When our little air slide comes home, its end plate must be stopped softly against the body. The space for the stop is already in the plate.

Starting from the flat floor of that space: toward the body there is a recess 5.8 mm across and 1.5 mm deep, and the body's face must be met 3.5 mm from the floor. Behind the floor, a 2.0 mm hole runs 1.5 mm through the plate and opens into a 3.5 mm pocket 3 mm deep, whose mouth is the face where tools are bolted.

Each stop brings 0.03 J plus a steady 53 N. Keep the peak force under 200 N and the squeeze under 1.5 mm, so no metal meets. It has to go in by hand, without glue, and stay in through millions of strokes at 0 to 60 °C. We need 1,500 a year.

A steady 53 N and 0.03 J call for an elastic button that gives about 1 mm: 2 x (0.03 + 0.053)/0.001 = 166 N at the peak if it acts as a straight spring. The true squeeze and force are to be tested. I mould it in polyurethane (TPU), with the fastening in the same piece.

The button stands 3.5 mm high, so 2 mm projects from the plate. Its foot is 5 mm across in the 5.8 mm recess, which leaves 0.4 mm all round for the rubber to bulge. Without that room its sunk part could not spread, and the stop would be harder. It tapers to 4.5 mm, and the rim that meets the body is rounded by 0.6 mm.

A 2.1 mm stem fills the hole. Behind it a barb, 1.7 mm at the tip and 2.6 mm at its shoulder, is pressed through and opens in the pocket. It ends 1.5 mm below the tool face.

CAD program (FreeCAD, mm):

```python
"""End bumper."""

import FreeCAD as App
import Part
from FreeCAD import Vector

CLOSED_GAP = 2                                          # end plate to body
PLATE_T = 6
BUMPER_SUNK = 1.5
BARB_ROOM_DEPTH = 3
BUMPER_D, BUMPER_R, BUMPER_L = 4.5, 0.6, BUMPER_SUNK + CLOSED_GAP
FOOT_D, FOOT_L = 5, 0.8
STEM_D, STEM_L = 2.1, PLATE_T - BUMPER_SUNK - BARB_ROOM_DEPTH
BARB_D, BARB_TIP, BARB_L = 2.6, 1.7, 1.5


def half_section(outline):
    """Half the section of a round piece from (diameter, z) corners, to revolve about Z."""
    points = [Vector(d / 2, 0, z) for d, z in outline]
    return Part.Face(Part.makePolygon(points + points[:1]))


tip = -STEM_L - BARB_L
bumper = half_section([(0, tip), (BARB_TIP, tip), (BARB_D, -STEM_L - 0.3), (BARB_D, -STEM_L), (STEM_D, -STEM_L), (STEM_D, 0),
                       (FOOT_D, 0), (FOOT_D, FOOT_L), (BUMPER_D, BUMPER_L), (0, BUMPER_L)]).revolve(Vector(0, 0, 0), Vector(0, 0, 1), 360)
top_edge = [e for e in bumper.Edges if abs(e.CenterOfMass.z - BUMPER_L) < 1e-4 and isinstance(e.Curve, Part.Circle)]
bumper = bumper.makeFillet(BUMPER_R, top_edge)

result = bumper
Part.show(result)
```
